Inside a cuvette holder, one spring must press the glass cell into the opposite corner of its pocket. Origin on the pocket's axis at the holder's seat plane; x runs out along the diagonal, z up, sizes in mm.

- Fixing: a 6 mm boss on the axis, its end face at z 2.6, with a 2.9 mm screw from below.
- Channel: 3.0 wide at z 9.4 and 5.0 at z 39.5. Its back wall is at x 10.4 at the lower level and 10.7 at the upper.
- Cell: its vertical edge comes down from above to z 11 and ends at x 8.70 to 8.98, by cell size.

Push with 1.5 to 3 N throughout. The cell often slides in and out, and must neither catch on the spring nor drag it along. Water, buffer and ethanol reach it. The spring goes in from below; 5,000 a year.

A bowed leaf gives the cell a ramp on its way in. It starts at a 6 mm eye clamped under the boss, runs out to the channel's back wall, rises, and bows inward to a crest at z 22. The top end is free and slides on the wall as the bow flattens, by 1.1 to 1.4 mm over the cell sizes.

Hard 301 strip, 0.2 mm thick and 2.6 mm wide, leaves 0.2 mm a side at the channel's narrow end. Over the 23.5 mm span, 48EI/L³ gives 1.2 N/mm with free ends, and over twice that with the lower end held rigidly. The leg below gives a little, so I expect 1.8 to 2.9 N, to be measured. At 2.9 N the bending stress is about 720 MPa, which hard strip takes elastically.

It is blanked and formed, with 1.5 mm inside bends and a rounded tip. Burrs face away from the glass.

The part in OpenSCAD (millimetres):

```openscad
// Leaf spring. A bowed leaf, clamped by its eye, whose toe comes to slide on the channel's wall under load.

$fn = 96;
eps = 0.01;

CUVETTE_W = 12.5;
CHANNEL_BACK = 10.4;  // where the spring's leg bears, at the floor
LEAF_T = 0.2;
LEAF_W = 2.6;
LEAF_BEND_R = 1.5;
LEAF_PRESS = 1.3;
LEAF_EYE_D = 6;
LEAF_HOLE_D = 3.2;
LEAF_TIP_R = 0.8;
EYE_Z = 2.4;
KNEE_Z = 11.5;
CREST_Z = 22;
TOE_Z = 35;
TIP_Z = 37;

half = LEAF_T / 2;
leg = CHANNEL_BACK - half;
crest = CUVETTE_W / sqrt(2) - LEAF_PRESS + half;

// The spring's middle line as [reach, height]: eye, heel, knee, crest, toe and tip.
leaf_corners = [
    [0, EYE_Z + half], [leg, EYE_Z + half], [leg, KNEE_Z],
    [crest, CREST_Z], [leg, TOE_Z], [leg, TIP_Z]
];

function heading(a, b) = atan2(b[1] - a[1], b[0] - a[0]);
function left(h) = [-sin(h), cos(h)];

// The bend at corner p, between a and b, on the line that runs d to the left of the middle line.
function bend(a, p, b, r, d, steps = 24) =
    let (
        h = heading(a, p),
        turn = heading(p, b) - h,
        side = sign(turn),
        start = p - r * tan(abs(turn) / 2) * [cos(h), sin(h)],
        centre = start + side * r * left(h)
    )
    [for (i = [0 : steps]) centre + (d - side * r) * left(h + turn * i / steps)];

// The whole line, with its corners rounded, d to the left of the middle line.
function leaf_side(pts, r, d) =
    let (n = len(pts))
    concat(
        [pts[0] + d * left(heading(pts[0], pts[1]))],
        [for (i = [1 : n - 2]) each bend(pts[i - 1], pts[i], pts[i + 1], r, d)],
        [pts[n - 1] + d * left(heading(pts[n - 2], pts[n - 1]))]
    );

module leaf_profile() {
    right_side = leaf_side(leaf_corners, LEAF_BEND_R + half, -half);
    left_side = leaf_side(leaf_corners, LEAF_BEND_R + half, half);
    polygon(concat(right_side, [for (i = [len(left_side) - 1 : -1 : 0]) left_side[i]]));
}

// The leaf seen along its reach: a strip with a rounded tip.
module leaf_outline() {
    hull() {
        translate([-LEAF_W / 2, 0])
            square([LEAF_W, TIP_Z - LEAF_TIP_R]);
        for (s = [-1, 1])
            translate([s * (LEAF_W / 2 - LEAF_TIP_R), TIP_Z - LEAF_TIP_R])
                circle(LEAF_TIP_R);
    }
}

module leaf() {
    difference() {
        union() {
            intersection() {
                rotate([90, 0, 0])
                    linear_extrude(height = LEAF_W + 2, center = true)
                        leaf_profile();
                translate([-1, 0, 0])
                    rotate([90, 0, 90])
                        linear_extrude(height = CHANNEL_BACK + 2)
                            leaf_outline();
            }
            translate([0, 0, EYE_Z])
                cylinder(d = LEAF_EYE_D, h = LEAF_T);
        }
        translate([0, 0, EYE_Z - eps])
            cylinder(d = LEAF_HOLE_D, h = LEAF_T + 2 * eps);
    }
}

leaf();
```
